Design the rotor of a dry vane vacuum pump. Positions run along the shaft from the cylinder's drive-end face (0) to its service-end face (188 mm).

- Cylinder: bore 120 mm, its axis 9 mm off the shaft's. Closest gap 0.05 to 0.1 mm.
- End covers: bores of 36 mm. End gaps total 0.25 mm at most; the rotor may run 50 K hotter than the cylinder.
- Four loose vanes, 4 x 46 x 187.9 mm, must slide out at the service end.
- Seal lips for a 35 mm shaft, at −8 and 196.
- Ball bearing, 30 mm bore, −34.8 to −11, with a 0.5 mm shim behind it.
- Roller bearing ring, 25 mm bore, 199 to 214.
- Fan hub, 28 mm bore, −89 to −34.8; key 8 x 7 x 32 centred at −69.
- An M6 screw and disc clamp the parts at each end.

It turns at 1,750 rpm, counter-clockwise seen from the drive end, with 27 N m and 1.7 kN of side load, at about 155 °C.

The gap to the bore fixes the body: 120 − 2 x (9 + 0.06) = 101.88 mm. It is 187.79 mm long, which leaves 0.06 mm at the drive end and 0.15 mm at the other. Growth at 50 K, from the ball bearing's seat, is 199 x 11e-6 x 50 = 0.11 mm, so the service end stays clear.

I turn it from ductile iron bar, shafts and body in one piece, then cut the slots, harden the seal lands and grind.

Radial slots above a 35 mm shaft could be only 33 mm deep, too shallow for a 46 mm vane. So the slots stand 20 mm off the axis. Their inner flank, at 17.95 mm, just clears the shaft's 17.5 mm radius; they run open at both ends and the vanes slide out past the seal land. They are 4.1 mm wide for a 4 mm vane.

The bearing seats are 0.01 mm over size for a light press. Cones 2 mm long lead the seal lips onto their lands. Each shaft end stops short of the part clamped there, so the disc bears on that part.

The model, in OpenSCAD:

```openscad
// Rotor. Z runs along the shaft toward the service end. The cylinder's drive-end
// face lies at z = -11, so each z is the brief's position less 11 mm.

$fn = 192;

eps = 0.01;

PITCH = 1;  // M6
BORE = 120;
OFFSET = 9;
TIP_GAP = 0.06;
END_GAP = 0.06;
GROWTH_GAP = 0.15;
CYL_FROM = -11;
CYL_TO = 177;
ROTOR_D = BORE - 2 * (OFFSET + TIP_GAP);
VANES = 4;
// the slots lean forward, SLOT_SIDE off the axis
SLOT_W = 4.1;
SLOT_SIDE = 20;
SLOT_ROOT = 0.5;
BEARING_D = 30;
BEARING_W = 23.8;
ROLLER_D = 25;
ROLLER_W = 15;
SHIM = 0.5;
SEAL_D = 35;
LEAD_L = 2;
SEAT = 11;
DRIVE_H = SEAT + BEARING_W;
SERVICE_H = SEAT + ROLLER_W;
SHAFT_D = 28;
KEY_B = 8;
KEY_H = 7;
KEY_L = 32;
KEY_SINK = 4;
FAN_X = -100;
SHAFT_END = FAN_X + 1;
KEY_X = FAN_X + 20;

DRIVE_SHOULDER = CYL_FROM - SEAT + SHIM;
SERVICE_SHOULDER = CYL_TO + SEAT;
BEARING_FROM = CYL_FROM - DRIVE_H + 0.5;
ROTOR_END = CYL_TO + SERVICE_H - 0.5;
END_THREAD = 15;
END_CHAMFER = 1;
// the cones that the seals' lips climb
DRIVE_LEAD_ANGLE = 15;
SERVICE_LEAD_ANGLE = 30;

// A blind thread down from z = 0, drilled three pitches deeper.
module tap(m, depth) {
    translate([0, 0, -depth])
        cylinder(d = m, h = depth + eps);
    translate([0, 0, -depth - 3 * PITCH])
        cylinder(d = m - PITCH, h = depth + 3 * PITCH + eps);
}

module body() {
    r = SEAL_D / 2;
    shaft_r = SHAFT_D / 2;
    bearing_r = (BEARING_D + 0.01) / 2;
    roller_r = (ROLLER_D + 0.01) / 2;

    rotate_extrude()
        polygon([
            [0, SHAFT_END],
            // shaft
            [shaft_r - END_CHAMFER, SHAFT_END],
            [shaft_r, SHAFT_END + END_CHAMFER],
            [shaft_r, BEARING_FROM],
            // drive bearing
            [bearing_r, BEARING_FROM],
            [bearing_r, DRIVE_SHOULDER],
            // drive seal
            [r - LEAD_L * tan(DRIVE_LEAD_ANGLE), DRIVE_SHOULDER],
            [r, DRIVE_SHOULDER + LEAD_L],
            [r, CYL_FROM + END_GAP],
            // rotor
            [ROTOR_D / 2, CYL_FROM + END_GAP],
            [ROTOR_D / 2, CYL_TO - GROWTH_GAP],
            // service seal
            [r, CYL_TO - GROWTH_GAP],
            [r, SERVICE_SHOULDER - LEAD_L],
            [r - LEAD_L * tan(SERVICE_LEAD_ANGLE), SERVICE_SHOULDER],
            // roller bearing
            [roller_r, SERVICE_SHOULDER],
            [roller_r, ROTOR_END - END_CHAMFER],
            [roller_r - END_CHAMFER, ROTOR_END],
            [0, ROTOR_END]
        ]);
}

module vane_slots() {
    for (i = [0 : VANES - 1])
        rotate([0, 0, i * 360 / VANES])
            translate([SLOT_ROOT, SLOT_SIDE - SLOT_W / 2, CYL_FROM])
                cube([ROTOR_D - SLOT_ROOT, SLOT_W, CYL_TO - CYL_FROM]);
}

module keyway() {
    translate([SHAFT_D / 2 - KEY_SINK, 0, KEY_X])
        rotate([90, 0, 90])
            linear_extrude(KEY_H)
                hull()
                    for (side = [-1, 1])
                        translate([0, side * (KEY_L - KEY_B) / 2])
                            circle(d = KEY_B);
}

difference() {
    body();
    vane_slots();
    keyway();
    translate([0, 0, SHAFT_END])
        rotate([180, 0, 0])
            tap(6, END_THREAD);
    translate([0, 0, ROTOR_END])
        tap(6, END_THREAD);
}
```
